Sliding plate that pushes a syringe's plunger. Positions are from the lead screw's axis.
- Plunger buttons press on the front face, centred 13 to 23.7 mm above: 65 N, 160 at a stall. They need a flat face.
- Two guide bushings at ±20, 3.5 below: 12 mm shells, 22 mm square flanges on the front face, four M3 screws each on a 20 mm circle.
- Drive nut on the axis, put in from the front: body 10.2 mm, flange 22 mm high, 13 wide and 4 thick, M3 threads 8 above and below, screwed from behind.
- A plunger holder may be added later, screwed on 44 mm apart.
- The base's top is 26.5 below; width up to 70 mm.
- The drive should be visible. 300 a year.

The push comes up to 23.7 mm above the screw, so the plate bends most at the bushings' upper screw holes: 65 x 20.1 / 469 = 2.8 MPa, and 6.9 at a stall. Clear acrylic 9.5 mm thick bears that and shows the drive. The laser cuts it 60 mm wide and 51.5 high, with 12 mm above the highest plunger's axis for the button.

The nut's flange would stand in the way of the lowest button. It therefore sits in a milled pocket, 16 x 22.4 mm and 5 deep, 1 mm under the face. The pocket ends 11.2 mm above the axis, below that plunger's centre. Its 4.5 mm floor takes the nut's screws.

Seats are bored for position, 12.05 mm for the bushings and 10.25 for the nut. Two upright slots and two 3.2 mm holes, 44 mm apart, wait for the plunger holder.

The part in CadQuery (millimetres):

```python
"""Pusher, lying with its rear face on z = 0 and its front face up. y is the plate's height; the lead screw's axis is at x = 0, y = 41.5."""

import math
import cadquery as cq

WIDTH = 60
THICK = 9.5
AXIS_Z = 41.5
LEAD_IN = 0.4
M3_CLOSE = 3.2
BASE_R = 1.5
ROD_X = 20
ROD_Z = 38
PUSHER_FOOT, PUSHER_TOP = 26, 77.5
KEEPER_X, KEEPER_HOLE_Z, KEEPER_SLOT_Z, KEEPER_SLOT_L, KEEPER_SLOT_W = 22, 58.5, 68.5, 7, 3.6
NUT_HOLES = 16
NUT_BORE = 10.25
POCKET_W, POCKET_L, POCKET_R, POCKET_DEPTH = 16, 22.4, 4, 5
LM_CIRCLE = 20
LM_SEAT = 12.05
SIDES = (-1, 1)
AXIS_AT = (0, AXIS_Z)
ROD_AT = [(s * ROD_X, ROD_Z) for s in SIDES]
NUT_AT = [(0, AXIS_Z + s * NUT_HOLES / 2) for s in SIDES]
NUT_SPARE_AT = [(s * NUT_HOLES / 2, AXIS_Z) for s in SIDES]
LM_OFFSET = LM_CIRCLE / 2 * math.cos(math.radians(45))
LM_SQUARE = [(a * LM_OFFSET, b * LM_OFFSET) for b in SIDES for a in SIDES]
LM_AT = [(x + u, z + v) for x, z in ROD_AT for u, v in LM_SQUARE]
KEEPER_AT = [(s * KEEPER_X, KEEPER_HOLE_Z) for s in SIDES]
KEEPER_SLOT_AT = [(s * KEEPER_X, KEEPER_SLOT_Z) for s in SIDES]

pusher_outline = (
    cq.Workplane("XY")
    .center(0, (PUSHER_FOOT + PUSHER_TOP) / 2)
    .rect(WIDTH, PUSHER_TOP - PUSHER_FOOT)
)
pocket = cq.Sketch().rect(POCKET_W, POCKET_L).vertices().fillet(POCKET_R)

plate = (
    pusher_outline.extrude(THICK)
    .edges("|Z")
    .fillet(BASE_R)
    .faces(">Z")
    .workplane(origin=(0, 0, 0))
    .pushPoints(ROD_AT)
    .cskHole(LM_SEAT, LM_SEAT + 2 * LEAD_IN, 90)  # LMK6
    .faces(">Z")
    .workplane(origin=(0, 0, 0))
    .pushPoints([AXIS_AT])
    .placeSketch(pocket)
    .cutBlind(-POCKET_DEPTH)
    .faces(">Z")
    .workplane(offset=-POCKET_DEPTH, origin=(0, 0, 0))
    .pushPoints([AXIS_AT])
    .cskHole(NUT_BORE, NUT_BORE + 2 * LEAD_IN, 90)
    .faces(">Z")
    .workplane(origin=(0, 0, 0))
    .pushPoints(LM_AT + NUT_AT + NUT_SPARE_AT + KEEPER_AT)
    .hole(M3_CLOSE)
    .faces(">Z")
    .workplane(origin=(0, 0, 0))
    .pushPoints(KEEPER_SLOT_AT)
    .slot2D(KEEPER_SLOT_L, KEEPER_SLOT_W, 90)
    .cutThruAll()
)

result = plate
```
